- Carries one end of a swinging baffle in a parcel drop box, and anchors the flap's closing spring.
- 6,000 a year, two per box; one shape should serve left and right.
- Datum: the baffle's pin axis where it leaves the baffle's end.
- Pin: Ø6, reaching 13 mm beyond that end. The baffle needs 3 mm of side play for a 2 mm washer.
- Spring: hook of 1 mm wire, 18 in front of the axis, pulling with up to 11 N.
- Support: a flange of the cabinet wall, 0.76 thick, facing forward 17.2 behind the axis. The wall itself is 17.7 from the baffle's end.
- Worst load on the pin: 50 N, if a parcel lies to one side.
- Damp, unheated.

The pin runs sideways and the support faces forward, so an angle is the natural shape. One leg lies flat on the wall's flange; the other is the ear that takes the pin.

I use 1.9 mm stainless 430, thicker than the wall, because the pin bears on the edge of its hole. The blank is laser cut, bent once on a press brake, spot welded to the flange and powder coated with it. It is symmetrical above and below the pin, so the same piece turned over fits the other side.

The ear is 30 high. With 50 N acting 17 mm from the flange, stress is 50 × 17 / (1.9 × 30² / 6) = 3 MPa, so welding room sets the size, not strength. The pin hole is Ø6.5, to leave room for the coat. The spring's hole is Ø3 and 4 mm from the front edge, which is rounded to R14.

The part in FreeCAD (millimetres):

```python
"""Bracket. An angle on the side's rear flange; its origin is where the baffle's pin enters the ear."""

import FreeCAD as App
import Part
from FreeCAD import Vector

WIDTH = 410
DEPTH = 380
T = 0.76  # panel sheet and its inside bend radius
BEND = 2 * T  # outside bend radius
EAVE = 1.5
OPENING, GAP = 370, 3
WALL, JAMB = WIDTH / 2 - EAVE, OPENING / 2
BACK = DEPTH - 2 * EAVE - T  # inner face of the rear panel
EDGE = JAMB - GAP  # half the width of flap and door
PIN_HOLE = 6.5
CHEEK_X = EDGE - T  # outer face of the cheeks
BAFFLE_AT = Vector(0, BACK - 18, 850)
LINK_T = 1.9
SPACER_L = 5
WIDE_T = 1.2
BAFFLE_X = CHEEK_X + SPACER_L - WIDE_T  # half its width
HOOK_HOLE, HOOK_IN = 3, 4  # a hook's hole, and its middle from the edge
EAR_HOOK = 18


def edge_at(shape, x, y, z):
    """The edge whose middle is nearest to the point."""
    point = Vector(x, y, z)
    return min(shape.Edges, key=lambda e: e.CenterOfMass.distanceToPoint(point))


foot = BACK - T - BAFFLE_AT.y
flange = WALL - BAFFLE_X - GAP - BEND
tip = -EAR_HOOK - HOOK_IN

profile = Part.makePolygon([
    Vector(flange, foot, -15),
    Vector(0, foot, -15),
    Vector(0, tip, -15),
    Vector(LINK_T, tip, -15),
    Vector(LINK_T, foot - LINK_T, -15),
    Vector(flange, foot - LINK_T, -15),
    Vector(flange, foot, -15),
])
bracket = Part.Face(profile).extrude(Vector(0, 0, 30))
# inside and outside of the bend
bracket = bracket.makeFillet(LINK_T, [edge_at(bracket, LINK_T, foot - LINK_T, 0)])
bracket = bracket.makeFillet(2 * LINK_T, [edge_at(bracket, 0, foot, 0)])
# rounded end of the ear
bracket = bracket.makeFillet(14, [edge_at(bracket, LINK_T / 2, tip, z) for z in (-15, 15)])

X = Vector(1, 0, 0)
bracket = bracket.cut(Part.makeCylinder(PIN_HOLE / 2, LINK_T, Vector(0, 0, 0), X))
bracket = bracket.cut(Part.makeCylinder(HOOK_HOLE / 2, LINK_T, Vector(0, -EAR_HOOK, 0), X))

result = bracket
Part.show(result)
```
